Cover the top of one bay in the left wing tip of a solar aeroplane. The tip narrows, sweeps back and arches all at once.

- Ribs bound the bay at 950 and 1,580 mm from the tip's root. Neighbouring covers meet this one on the middle of each rib.
- Front and rear bows, flat and 3 mm thick, bound it fore and aft. Their outer edges lie 105 and 874 mm behind the datum at the inner rib, 438 and 1,018 at the outer, and curve between.
- The ribs rise 72 and 55 mm above the bows' mid-plane. Their tops meet the bows 12 mm from the front edge and 42 from the rear at the inner rib, 14 and 18 at the outer.
- Suction at 2 g: about 60 N/m².
- Sunlight, and air to -70 °C.
- It sits near the wing's end, so it must weigh next to nothing. Two a year.

A sheet that must arch two ways needs a mould or a stretch. Polyester film bends easily one way only, so I let this piece run straight from rib to rib and arch only fore and aft. The tip's second curve then appears as a slight change of angle at each rib, and flat film covers the bay.

The film is 0.06 mm thick. Over roughly 0.43 m² it weighs about 36 g, and it carries 60 × 0.43 = 26 N of suction to the ribs and bows. Plain polyester turns brittle in months of strong sunlight, so I specify a UV-stabilised grade, which lasts for years outdoors. Its absorber is mixed through the film, so either face can lie to the sun.

It is laser-cut flat and glued onto the frame with epoxy. Along the bows it turns down to a flat land and is bonded there, over a width of about 4 mm at the inner front corner and 35 mm at the inner rear one. Halfway along the front it widens to about 47 mm, because the bow's edge curves and the film's bend runs straight. The edge stops 1 mm inside the bow's outline, so it cannot catch the air or a hand. At each rib it ends 0.1 mm short of the middle, which leaves the other half of the rib to the next cover.

The model, in build123d:

```python
"""Left upper tip film b."""

import math
from functools import cache
from build123d import *

GLUE = 0.1
BLEND, BLEND_MOST = 0.42, 45  # share of its shorter side that rounds each corner of a wing section, and the longest such stretch
FILM = 0.06  # polyester, UV-stabilised all through
RIB_T = 6
CHORD = 1280
END_CHORD = 885
END_NOSE = -30
TIP_ROWS = [(0, END_NOSE, END_NOSE - END_CHORD), (320, -32, -878), (640, -48, -862), (950, -105, -874), (1270, -232, -934), (1580, -438, -1018), (1850, -705, -1114), (2060, -965, -1200), (2200, -1168, -1262), (2290, -1290, -1320)]
TIP_RIB_ROWS = (0, 3, 5, 6)
TIP_HIGH = 0.102
TIP_LOW = 0.034
BOW_T = 3
BOW_FRONT = 60
TIP_VENT_ROW = 8
TIP_LANDS = [(12, 42), (12, 42), (14, 18), (14, 14), (8, 10)]  # from the outer edge of the front and the rear bow to the corner where the film bends up, at each rib and at the open end of the last bay
LAND_BLEND = 6
FILM_DEPTH = (-GLUE - FILM, -GLUE)
TIP_STATIONS = {1: [0, 0.05, 0.17, 0.38, 0.68, 1], -1: [0, 0.09, 0.42, 1]}  # the corners of the upper and the lower surface, along the chord


def tip_rise(face, u):
    """The height of a tip's upper (1) or lower (-1) surface over the bows, as a share of the chord."""
    return math.sqrt(u) * (1 - u) * (TIP_HIGH / 0.385 if face > 0 else TIP_LOW * (1 - 0.6 * u) / 0.317)


def tip_corners(k, face):
    """The corners of a tip's section at rib k, with a flat land over each bow. The upper surface's run from the rear forward, the lower's from the front back."""
    y, lead, trail = TIP_ROWS[(*TIP_RIB_ROWS, TIP_VENT_ROW)[k]]
    front, rear = lead - TIP_LANDS[k][0], trail + TIP_LANDS[k][1]
    points = [(front + BOW_FRONT, 0), *((front + u * (rear - front), (front - rear) * tip_rise(face, u)) for u in TIP_STATIONS[face]), (rear - BOW_FRONT, 0)]
    return [Vector(x, y, face * (z + BOW_T / 2)) for x, z in points[::-face]]


def tip_contour(bay, face, y, depth):
    """A bay's film at a station, moved inward by depth: the ends of its straights, and the corner and weight of each arc between them. The bends are round, and the station cuts them aslant."""
    inboard, outboard = tip_corners(bay, face), tip_corners(bay + 1, face)
    lines = [(b - a).normalized() for a, b in zip(inboard, outboard)]
    sides = [b - a for a, b in zip(outboard, outboard[1:])]
    inward = [line.cross(side).normalized() for line, side in zip(lines, sides)]
    at = lambda k, shift: Vector((point := inboard[k] + shift).X, point.Z) + Vector(lines[k].X, lines[k].Z) * ((y - point.Y) / lines[k].Y)
    points, arcs = [at(0, inward[0] * depth)], []
    for k in range(1, len(sides)):
        half, turn = math.radians(inward[k - 1].get_angle(inward[k])) / 2, math.copysign(1, inward[k - 1].dot(sides[k]))
        widths = [side.cross(lines[k]).length for side in sides[k - 1 : k + 1]]
        reach = min(BLEND * min(widths), BLEND_MOST if turn > 0 else LAND_BLEND) - turn * depth * math.tan(half)
        corner = at(k, (inward[k - 1] + inward[k]).normalized() * (depth / math.cos(half)))
        points += [corner + Vector(side.X, side.Z) * (way * reach / width) for way, side, width in zip((-1, 1), sides[k - 1 :], widths)]
        arcs.append((corner, math.cos(half)))
    return [*points, at(-1, inward[-1] * depth)], arcs


def tip_section(first, second):
    """The face between two contours."""
    with BuildSketch() as shape:
        with BuildLine():
            for points, arcs in (first, second):
                for a, b in zip(points[::2], points[1::2]):
                    Line(a, b)
                for a, b, (corner, weight) in zip(points[1::2], points[2::2], arcs):
                    Bezier(a, corner, b, weights=[1, weight, 1])
            for one, other in zip(*(sorted((points[0], points[-1]), key=lambda point: point.X) for points, _ in (first, second))):
                Line(one, other)
        make_face()
    return shape.sketch


def tip_film_ends(bay):
    """Two films meet on the middle of a rib."""
    return tip_corners(bay, 1)[0].Y + GLUE * (bay > 0), tip_corners(bay + 1, 1)[0].Y - GLUE


@cache
def tip_film(bay, face):
    with BuildSketch(Plane.XY.offset(-CHORD / 2)) as plan:
        with BuildLine():
            edges = [[(row[column] + inset, row[0]) for row in TIP_ROWS] for column, inset in ((1, -1), (2, 1))]
            Spline(*edges[0])
            Spline(*edges[1])
            Polyline(edges[0][0], (edges[0][0][0], -RIB_T), (edges[1][0][0], -RIB_T), edges[1][0])
            Line(edges[0][-1], edges[1][-1])
        make_face()
    with BuildPart() as film:
        loft([Plane.XZ.offset(-y) * tip_section(*(tip_contour(bay, face, y, depth) for depth in FILM_DEPTH)) for y in tip_film_ends(bay)], ruled=True)
        extrude(plan.sketch, amount=CHORD, dir=(0, 0, 1), mode=Mode.INTERSECT)
    return film.part


result = tip_film(1, 1)
```
